Job: take 40 mm balls from a heap of about a hundred and bring them singly to a hole, at up to 70 a minute and no more than 14 rpm.
- Datum: ball floor z = 0, turning axis vertical. A fence of radius 65 surrounds the part. The hole is 44 across, 41 from the axis.
- Drive: a clutch on the axis. Three fins reach radius 15.1 and carry the part at z = 22. Three sprung noses, 4 across at radius 14.5, between z = 4 and 16, push outward, 120 degrees apart. They must drive it, yet click on at about 0.35 N m, in steps of 30 degrees.
- The heap must not form an arch over it.
- A wire guard, 21 wide inside the fence, hangs at z = 42 over the hole and comes within 29.5 of the axis.
- The user lifts it off by hand to clear a jam.
- 12,000 a year, indoors.

Seventy balls at 14 rpm means five notches. They are 46 wide on a 42 mm radius, which spaces them 49 apart; a sixth would cut into its neighbours. The disc is 127 across and 24 high, so it reaches past a ball's middle at 20 and lets the next layer roll over the top.

Against arches a cone rises from the centre to 105. Its tip leans 12.5 off the axis, over a vane and not over a notch, so it sweeps through the heap on each turn. At the guard's height it reaches only about 18 from the axis.

Below, a 30.7 bore takes the clutch, with twelve flutes for the noses, one each 30 degrees. A ledge at the top of the bore lies on the fins, which keeps the underside 1.5 off the floor. Nothing fastens it, but the guard hangs in its way. Raised 15 it is free of the noses, with its top at 39 still under the wire; turned until a notch lies under the guard, it lifts off, as the notch's mouth is 30 wide.

PP is slippery and tough under the clicking noses. It is injection moulded with 1.8 walls round the vanes' heads and a top of 2; the cone and the vanes' heads are hollow from below, and the vanes' waists, about 3 thick at the narrowest, stay solid. The cone's wall is thicker: about 4.3 on the side it leans to, and on the other from 4.6 at the foot to 1.2 near the tip. That lengthens the cooling and may leave sinks, which do no harm on a stirrer.

The model, in build123d:

```python
"""Feed disc. z = 0 is the deck. It lies on the clutch and turns anticlockwise, seen from above. Each notch takes one ball round to the entry hole,
and the leaning cone in the middle stirs the heap, so that no arch stands."""

from math import cos, pi, radians, sin, tan
from build123d import *

DRAFT = 0.6  # degrees, on ribs, bosses and inner walls
WALL = 2  # the disc's top, and the wall round the flutes
DISC_R, DISC_LIFT, DISC_H, DISC_WALL = 63.5, 1.5, 24, 1.8
NOTCHES, NOTCH_D, NOTCH_AT, NOTCH_MOUTH, VANE_WAIST = 5, 46, 42, 30, 15  # a vane is solid over its waist
STIRRER_D, STIRRER_TIP, STIRRER_OFF, STIRRER_H = 37, 10, 12.5, 100
DISC_BORE, DISC_LEDGE, FLUTES, FLUTE_D, FLUTE_AT = 30.7, 28.4, 12, 5.2, 14
CLUTCH_Z = 4
PAWL_H = 12
PAWL_ARC = 95
UP = (Align.CENTER, Align.CENTER, Align.MIN)


def lean(height, angle=DRAFT):
    return abs(height) * tan(radians(angle))


def polar(r, angle):
    return r * cos(radians(angle)), r * sin(radians(angle))


def peg(places, d, z0, z1, mode=Mode.ADD, draft=DRAFT):
    """Bosses or cored holes, d across at z0 and narrowing toward z1."""
    with Locations(*[Location((*at, z0), (0 if z1 > z0 else 180, 0, 0)) for at in places]):
        Cone(d / 2, d / 2 - lean(z1 - z0, draft), abs(z1 - z0), align=UP, mode=mode)


def disc_plan(inset, mouth):
    """In a sketch: the disc's outline, inset. The first notch lies toward +x."""
    Circle(DISC_R - inset)
    with PolarLocations(NOTCH_AT, NOTCHES):
        Circle(NOTCH_D / 2 + inset, mode=Mode.SUBTRACT)
        Rectangle(NOTCH_D, mouth, align=(Align.MIN, Align.CENTER), mode=Mode.SUBTRACT)


def disc_hollow():
    """The cores of the vanes' heads and roots, the fluted bore with its ledge, and the stirrer's inside."""
    ceiling, tip = DISC_H - WALL, STIRRER_TIP / 2 - 3
    with BuildPart() as hollow:
        with BuildSketch(Plane.XY.offset(DISC_LIFT)) as vanes:
            disc_plan(DISC_WALL, NOTCH_MOUTH + 10)
            Circle(FLUTE_AT + FLUTE_D / 2 + WALL, mode=Mode.SUBTRACT)
            with PolarLocations(NOTCH_AT * cos(pi / NOTCHES), NOTCHES, 180 / NOTCHES):
                Rectangle(VANE_WAIST, VANE_WAIST, mode=Mode.SUBTRACT)
        extrude(vanes.sketch, amount=ceiling - DISC_LIFT, taper=DRAFT)
        peg([(0, 0)], DISC_BORE, DISC_LIFT, ceiling)
        peg([(0, 0)], DISC_BORE + 2, DISC_LIFT, DISC_LIFT + 1.1, draft=45)
        peg([polar(FLUTE_AT, k * 360 / FLUTES - PAWL_ARC) for k in range(FLUTES)], FLUTE_D, DISC_LIFT, CLUTCH_Z + PAWL_H + 1)
        with BuildSketch(Plane.XY.offset(ceiling)) as foot:
            Circle(DISC_LEDGE / 2)
        with BuildSketch(Plane.XY.offset(STIRRER_H + tip)) as head:
            with Locations(polar(STIRRER_OFF - 1.2, 180 / NOTCHES)):
                Circle(tip)
        loft([foot.sketch, head.sketch])
    return hollow.part


tip = polar(STIRRER_OFF, 180 / NOTCHES)
with BuildPart() as disc:
    with BuildSketch(Plane.XY.offset(DISC_LIFT)) as plan:
        disc_plan(0, NOTCH_MOUTH)
    extrude(plan.sketch, amount=DISC_H - DISC_LIFT, taper=DRAFT)
    with BuildSketch(Plane.XY.offset(DISC_H)) as foot:
        Circle(STIRRER_D / 2)
    with BuildSketch(Plane.XY.offset(STIRRER_H)) as head:
        with Locations(tip):
            Circle(STIRRER_TIP / 2)
    loft([foot.sketch, head.sketch])
    with Locations((*tip, STIRRER_H)):
        Sphere(STIRRER_TIP / 2, arc_size1=0, align=UP)
    add(disc_hollow(), mode=Mode.SUBTRACT)

result = disc.part
```
